Each insert of a face mill is levelled by hand on one of these, to within 0.03 mm. Datum: the centre of its front end at the middle setting. The insert's flank leans 5.7° from square to the axis and is to be touched about 2 mm off the axis. A sharp spare edge lies 1.8 mm beyond that point and must stay free. The mouth of an M5 × 0.8 hole is 7.8 mm back, tapped 18 mm deep; ahead of it the bore is 9 mm wide. Travel is 0.8 mm back and 1 mm forward. A hand tool reaches in only from the side, 1 to 7 mm back, and can swing 94°. The thread must carry a nylon brake pellet, 2 mm across and 2.5 mm long. Cutting pushes with 600 N in pulses, among hot chips. Make 3,000 a year.

Only the side is open to a tool, so I give the screw a drum-shaped head with two crossed 2.5 mm holes. Their four mouths are 90° apart, inside the 94° swing, so the pin always reaches the next one.

The head is 8.5 mm across, 0.25 mm clear of its bore all round, and 7 mm high, which leaves the 0.8 mm of downward travel. A flat end would touch the leaning flank with its rim. A crown of 20 mm radius touches where asked and clears the spare edge by 1.8² / 40 = 0.08 mm.

Below a 3.8 mm neck come 5.5 mm of M5 thread. A 1.9 mm blind hole, 11.2 mm down and as deep as the axis, grips the pellet. With the push 1.3 mm off centre, the neck sees 53 MPa plus 144 in bending.

I turn it from 42CrMo4, crown it in a second chucking, drill it in a jig, then harden and phosphate it.

The model, in CadQuery:

```python
"""Adjusting screw."""

import cadquery as cq

ADJ_D = 5
HEAD_D, HEAD_H, HEAD_CHAMFER, CROWN_R = 8.5, 7, 0.3, 20
PIN_D = 2.5
ADJ_L, ADJ_NECK_D, ADJ_NECK_L, ADJ_CHAMFER = 7, 3.8, 1.5, 0.6
PELLET_HOLE_D = 1.9
PELLET_DOWN = 11.2
CLEAR = 10  # how far a cut runs on into the air

r, neck, c, top, end = ADJ_D / 2, ADJ_NECK_D / 2, ADJ_CHAMFER, -HEAD_H - ADJ_NECK_L, -HEAD_H - ADJ_L

crown = cq.Workplane("XY", origin=(0, 0, -CROWN_R)).sphere(CROWN_R)
head = (
    cq.Workplane("XY")
    .circle(HEAD_D / 2)
    .extrude(-HEAD_H)
    .intersect(crown)
    .faces("%CYLINDER")
    .edges("%CIRCLE")
    .chamfer(HEAD_CHAMFER)
)
shank = (
    cq.Workplane("XZ")
    .polyline([(0, -HEAD_H), (0, end), (r - c, end), (r, end + c), (r, top - c), (neck, top), (neck, -HEAD_H)])
    .close()
    .revolve(360, (0, 0, 0), (0, 1, 0))
)
screw = head.union(shank)

# Cross holes for the setting pin
for plane in ("YZ", "XZ"):
    pin_hole = (
        cq.Workplane(plane, origin=(0, 0, -HEAD_H / 2))
        .circle(PIN_D / 2)
        .extrude((HEAD_D + CLEAR) / 2, both=True)
    )
    screw = screw.cut(pin_hole)

# Blind hole for the locking pellet, down to the axis
pellet_hole = cq.Workplane("XZ", origin=(0, 0, -PELLET_DOWN)).circle(PELLET_HOLE_D / 2).extrude(ADJ_D)

result = screw.cut(pellet_hole)
```
